Water from a pool cleaner's pump leaves through this part as a jet of about 4 m³/h, which drives the cleaner. Take x along the jet from the pump's axis and z from the pool floor. The pump's duct ends at x 68, is 58 mm wide and reaches from z 118 to 150. The pump's base has its underside at z 115, with 2.9 mm screws from below at x 60, y ±42. Outside, the dome has a window 110 mm wide at its lower edge (x 117, z 106) and 106 mm at its upper edge (x 75, z 161); the dome's edge there is 1.4 mm thick, measured inward. A flap 81 mm wide and 40 mm tall hangs over the outlet on two 2 mm pins at x 82.5, z 155.8, centred at y ±19.5. It leans out 13° at its foot when shut and must stop after opening 70°. The flow arrives with swirl. Sand and chlorinated water pass through; we need 60,000 a year.

One moulding can join duct, flap and window, because everything opens along the jet and draws that way. ABS is enough: the jet's reaction is under 1 N. Only the hinge holes need side pins in the mould.

A 2.4 mm plate closes the duct's end around a port of 57 x 29 mm. Three upright vanes, 2 mm thick and 15 mm apart, take out swirl and end short of the flap. Around the port stands a seat cut at 13°, on which the flap hangs shut by its own weight. Two knuckles with 2.3 mm holes leave 0.3 mm of play for sand, and their noses stop the open flap.

From the plate a funnel widens to the window and ends 1.5 mm behind it. Two ribbed forks slide under the pump's base, where its screws clamp them. They are open-ended, so the nozzle can go in along the jet.

The model, in build123d:

```python
"""Front nozzle with its funnel, placed as in the brief and blowing toward +x."""

import math
from functools import cache
from build123d import *

DRAFT, RIB_DRAFT = 1, 0.6
GAP = 0.3  # between mouldings that meet or run
CLEAR = 3.3
SIDES = (1, -1)
WINDOW = Plane((-117, 0, 106), x_dir=(0, -1, 0), z_dir=(-0.79, 0, 0.61))
POCKET = [(0, 0, 69.5, 55, 53, 14), (6, -13, 75, 60.5, 57, 14.5), (13, -27, 82, 67, 61.5, 16), (22, -43, 91, 76, 67, 19)]
LAND = 1.4
CHANNEL_Z = 109
MOUTH_X = 68
HINGE_X, HINGE_Z, FLAP_LEAN, FLAP_OPEN = 82.5, 155.8, 13, 70
FLAP_BACK, FLAP_T, FLAP_NOTCH = -3.4, 2, 3.3
KNUCKLE_Y = 19.5
KNUCKLE_WIDTH = 8.8
KNUCKLE_R = 2.7
FLAP_PIN = 2
NOZZLE_RIM, NOZZLE_SEAT = [(40, 111.5, 12), (44.5, 156.8, 7)], [(33.5, 118, 8), (37, 152.3, 4)]
PLATE_T, EAR_T = 2.4, 2.4
PORT_Z = (120.5, 149.5)  # behind the flap
GUIDES, GUIDE_PITCH, GUIDE_T = 3, 15, 2  # upright vanes in the port straighten the jet
LIP_NOTCH = (7, 3, 1.1)  # in the middle of the funnel's lower lip: width, length, depth; a tab of that width stands on the upper one
BASE_Z = 115
VOLUTE_Z = 118
ROOF_Z = 150.3
DUCT_HALF = 29
NOZZLE_SCREWS = [(a * 60, b * 42) for a in SIDES for b in SIDES]


def both(corners):
    """Corners of one half, followed by their mirror images."""
    return [*corners, *((-u, *rest) for u, *rest in corners[::-1] if u)]


def outline(corners, grow=0, plane=Plane.XY):
    """Straight sides with round corners (u, v, radius), counter-clockwise, moved out by grow."""
    points, edges, ends = [Vector(u, v) for u, v, _ in corners], [], []
    for k, point in enumerate(points):
        a, b = (point - points[k - 1]).normalized(), (points[(k + 1) % len(points)] - point).normalized()
        turn = math.atan2(a.cross(b).Z, a.dot(b))
        out = Vector((a + b).Y, -(a + b).X).normalized()
        point = point + out * (grow / math.cos(turn / 2))
        radius = max(corners[k][2] + math.copysign(1, turn) * grow, 0.2) if corners[k][2] else 0
        reach = radius * abs(math.tan(turn / 2))
        ends.append((point - a * reach, point - out * math.copysign(radius, turn) * (1 / math.cos(turn / 2) - 1), point + b * reach))
    for k, (start, middle, end) in enumerate(ends):
        if corners[k][2]:
            edges.append(Edge.make_three_point_arc(start, middle, end))
        edges.append(Edge.make_line(end, ends[(k + 1) % len(ends)][0]))
    return plane * Wire(edges)


def box(x0, x1, y0, y1, radius=0):
    (x0, x1), (y0, y1) = sorted((x0, x1)), sorted((y0, y1))
    return [(x0, y0, radius), (x1, y0, radius), (x1, y1, radius), (x0, y1, radius)]


def drafted(corners, start, end, draft=DRAFT, grow=0, plane=Plane.XY):
    """An outline drawn from start to end along the plane's normal, narrowing as it goes."""
    if not draft:
        return Solid.extrude(Face(outline(corners, grow, plane.offset(start))), plane.z_dir * (end - start))
    loss = abs(end - start) * math.tan(math.radians(draft))
    return Solid.make_loft([outline(corners, grow, plane.offset(start)), outline(corners, grow - loss, plane.offset(end))], ruled=True)


def rod(d, start, end):
    way = Vector(end) - Vector(start)
    return Solid.make_cylinder(d / 2, way.length, Plane(start, z_dir=way))


def lean(height, draft=DRAFT):
    return height * math.tan(math.radians(draft))


SIDE_VIEW = Plane((0, 0, 0), x_dir=(-1, 0, 0), z_dir=(0, 1, 0))  # u = -x, v = z, normal +y
TWICE = [Rot(0, 0, 0), Rot(0, 0, 180)]
FLAP_PLACE = Pos(HINGE_X, 0, HINGE_Z) * Rot(0, -FLAP_LEAN, 0)
SEAT = Plane(FLAP_PLACE * Pos(FLAP_BACK, 0, 0) * Plane.YZ.location)
LIP = Plane(TWICE[1] * WINDOW.offset(-LAND - 0.1).location)  # plane of the funnel's lip; WINDOW is given for a jet toward -x, so it is turned round here


@cache
def spout():
    """What stands on the plate: rim, seat and two knuckles, whose noses stop the flap."""
    root = MOUTH_X + PLATE_T
    swing = math.radians(FLAP_LEAN + FLAP_OPEN)
    nose = (FLAP_BACK + FLAP_T) * math.sin(swing) - FLAP_NOTCH * math.cos(swing)
    knuckle = [(-HINGE_X - 3.8, HINGE_Z + nose, 0), (-HINGE_X - 1.6, HINGE_Z + nose, 0), (-HINGE_X - 0.6, HINGE_Z - 2.2, 0), (1 - root, HINGE_Z - 2.2, 0), (1 - root, HINGE_Z + KNUCKLE_R, 0), (-HINGE_X - 3.8, HINGE_Z + KNUCKLE_R, 1.5)]
    with BuildPart() as part:
        add(drafted(both(NOZZLE_RIM), root - 1, 92, RIB_DRAFT, plane=Plane.YZ))
        add(drafted(both(NOZZLE_RIM), 92, root, RIB_DRAFT, -1.9, Plane.YZ), mode=Mode.SUBTRACT)
        add(drafted(both(NOZZLE_SEAT), root - 1, 92, RIB_DRAFT, plane=Plane.YZ))
        split(bisect_by=SEAT, keep=Keep.BOTTOM)
        for s in SIDES:
            arm = drafted(box(s * (KNUCKLE_Y - KNUCKLE_WIDTH / 2), s * (KNUCKLE_Y + KNUCKLE_WIDTH / 2), HINGE_Z - 2.2, HINGE_Z + KNUCKLE_R), root - 1, HINGE_X + 5, RIB_DRAFT, plane=Plane.YZ)
            add(arm & drafted(knuckle, -30, 30, 0, plane=SIDE_VIEW))
        add(rod(FLAP_PIN + GAP, (HINGE_X, -30, HINGE_Z), (HINGE_X, 30, HINGE_Z)), mode=Mode.SUBTRACT)
    return part.part


def port():
    """The hollow of the flap's seat and the nozzle's bore in its floor, less the guide vanes, which end short of the flap."""
    with BuildPart() as guides:
        with GridLocations(0, GUIDE_PITCH, 1, GUIDES):
            add(drafted(box(-GUIDE_T / 2, GUIDE_T / 2, VOLUTE_Z, ROOF_Z + 2), MOUTH_X - 1, 92, RIB_DRAFT, plane=Plane.YZ))
        split(bisect_by=SEAT.offset(-1), keep=Keep.BOTTOM)
    with BuildPart() as hollow:
        add([drafted(both(NOZZLE_SEAT), MOUTH_X + PLATE_T, 93, -RIB_DRAFT, -2, Plane.YZ), drafted(box(0.5 - DUCT_HALF, DUCT_HALF - 0.5, *PORT_Z, 2), MOUTH_X - 0.1, MOUTH_X + PLATE_T + 0.1, -DRAFT, plane=Plane.YZ)])
        add(guides.part, mode=Mode.SUBTRACT)
    return hollow.part


def ears(root):
    """Two ribbed forks that slide under the volute's base, where its screws clamp them."""
    x, y = NOZZLE_SCREWS[0]
    with BuildPart() as part:
        for s in SIDES:
            add(drafted(box(s * (y - 4), s * (y + 4), BASE_Z - EAR_T, BASE_Z - 0.05), root, x - 8, RIB_DRAFT, lean(root - x, RIB_DRAFT), Plane.YZ))
            add(drafted(box(s * (y - 7.2), s * (y - 3.1), CHANNEL_Z + 0.6, BASE_Z - 0.05), root, x - 8, RIB_DRAFT, lean(root - x, RIB_DRAFT), Plane.YZ))
            add(drafted([(x - 9, s * y - CLEAR / 2 - 0.2, 0), (x + CLEAR / 2, s * y - CLEAR / 2, 1.6), (x + CLEAR / 2, s * y + CLEAR / 2, 1.6), (x - 9, s * y + CLEAR / 2 + 0.2, 0)], BASE_Z - 4, BASE_Z + 1, 0), mode=Mode.SUBTRACT)
    return part.part


_, low, high, half_low, half_high, radius = POCKET[0]
window = lambda grow: outline(both([(half_low + grow, low - 1.3 * grow, radius + grow), (half_high + grow, high + 0.5 * grow, radius + 2 * grow)]), 0, LIP)
throat = lambda x, grow: outline(both([(43 + grow, CHANNEL_Z - grow, 10 + grow), (47 + grow, 158.9 + 0.6 * grow, 10 + 2 * grow)]), 0, Plane.YZ.offset(x))
(key, length, depth), sill, head = LIP_NOTCH, LIP.from_local_coords((0, low, 0)), LIP.from_local_coords((0, high, 0))
with BuildPart() as nozzle:
    add(Solid.make_loft([throat(MOUTH_X, 1.9), window(2.4)], ruled=True))
    add(ears(MOUTH_X + 16))
    add(Solid.make_loft([throat(MOUTH_X + PLATE_T, 0), window(0)], ruled=True), mode=Mode.SUBTRACT)
    add(drafted(box(-key / 2, key / 2, sill.Z - depth, sill.Z + 2), sill.X + 4, sill.X - length, 3, plane=Plane.YZ), mode=Mode.SUBTRACT)
    add(drafted(box(-key / 2, key / 2, head.Z - 1.4 * depth, head.Z + 0.1), MOUTH_X + 1, head.X - 0.2, 3, plane=Plane.YZ))
    add(spout())
    add(port(), mode=Mode.SUBTRACT)

result = nozzle.part
```
